- Purpose: catches the vertical slide of a dispensing robot if it overruns its top position.
- Datum: plane of the rail seats and centreline of the drive belt. Heights count from the slide's top edge at its highest working position.
- Slide: its plate lies 16 to 24 mm ahead of the seats. It should meet rubber after 1 mm and halt within 2 mm more.
- Rubber buffers as bought: 12 mm across, 8 mm long, M4 stud.
- Bed: two ribs, flush with the seats, from 20 to 38 mm either side.
- Belt: passes through, 21 mm wide, up to 10 mm ahead of the seats.
- Two motor screw heads, 7 mm across and 4 mm high, sit 23.6 mm either side at height 17.4 mm.
- A cover closes the space 34 mm ahead.
- Load: 5.6 kg at 350 mm/s, about 400 N at the peak. 300 a year.

The belt runs where the stop is needed, so the stop is a bridge. Two legs 8 mm wide stand on the ribs, outside the motor's screw heads, and the opening is 59 mm wide and 12 mm high.

Three buffers, 15 mm apart, share the blow, centred on the slide's plate at 20 mm. The slide brings 0.5 × 5.6 × 0.35² = 0.34 J; halting it within 2 mm is still to be tested.

The body is 26 mm high, which leaves room for screw heads under the cover. One long M4 screw runs down each leg. The blow tips the stop about its far edge, 5 mm from the screws: 400 × 20 / 5 = 1,600 N, or 800 N a screw. That is why it is 10 mm thick along the travel.

It is milled from 6061 flat bar, with the screw holes drilled in a third set-up, then tumbled and anodised.

The part in OpenSCAD (millimetres):

```openscad
/* Z stop. x runs up the travel from the stop's lower face, which lies 9 mm above the brief's zero height; y runs across from the belt's centreline, and z ahead from the rail seats. */

$fn = 96;
eps = 0.01;

SIDES = [-1, 1];
BLOCK_TOP = 16;
PLATE_T = 8;
PLATE_TOP = BLOCK_TOP + PLATE_T;
END_BLOCK_T = 8;
BUFFER_Z = BLOCK_TOP + PLATE_T / 2;
Z_TOP_BUFFERS = [for (k = [-1, 0, 1]) [15 * k, BUFFER_Z]];  // they stop the slide before it meets the cover
CLEARANCE = 4.5;  // M4

Z_STOP_H = PLATE_TOP + 2;
Z_STOP_LEG = 8;
Z_STOP_LEG_AT = 33.5;

thick = END_BLOCK_T + 2;
inner = Z_STOP_LEG_AT - Z_STOP_LEG / 2;
half = Z_STOP_LEG_AT + Z_STOP_LEG / 2;
leg_h = 12;
corner_r = 3.5;

// The gap between the legs, rounded at its upper corners and open below.
module gap() {
    below = 3 * corner_r;
    offset(r = corner_r) offset(delta = -corner_r)
        translate([-inner, -below]) square([2 * inner, leg_h + below]);
}

module outline() {
    difference() {
        translate([-half, 0]) square([2 * half, Z_STOP_H]);
        gap();
    }
}

difference() {
    rotate([90, 0, 90]) linear_extrude(thick) outline();

    // Clearance holes down through the legs
    for (s = SIDES)
        translate([END_BLOCK_T / 2 + 1, s * Z_STOP_LEG_AT, -eps])
            cylinder(d = CLEARANCE, h = Z_STOP_H + 2 * eps);

    for (p = Z_TOP_BUFFERS)
        translate([-eps, p[0], p[1]]) rotate([0, 90, 0])
            cylinder(d = 4, h = thick + 2 * eps);  // M4
}
```
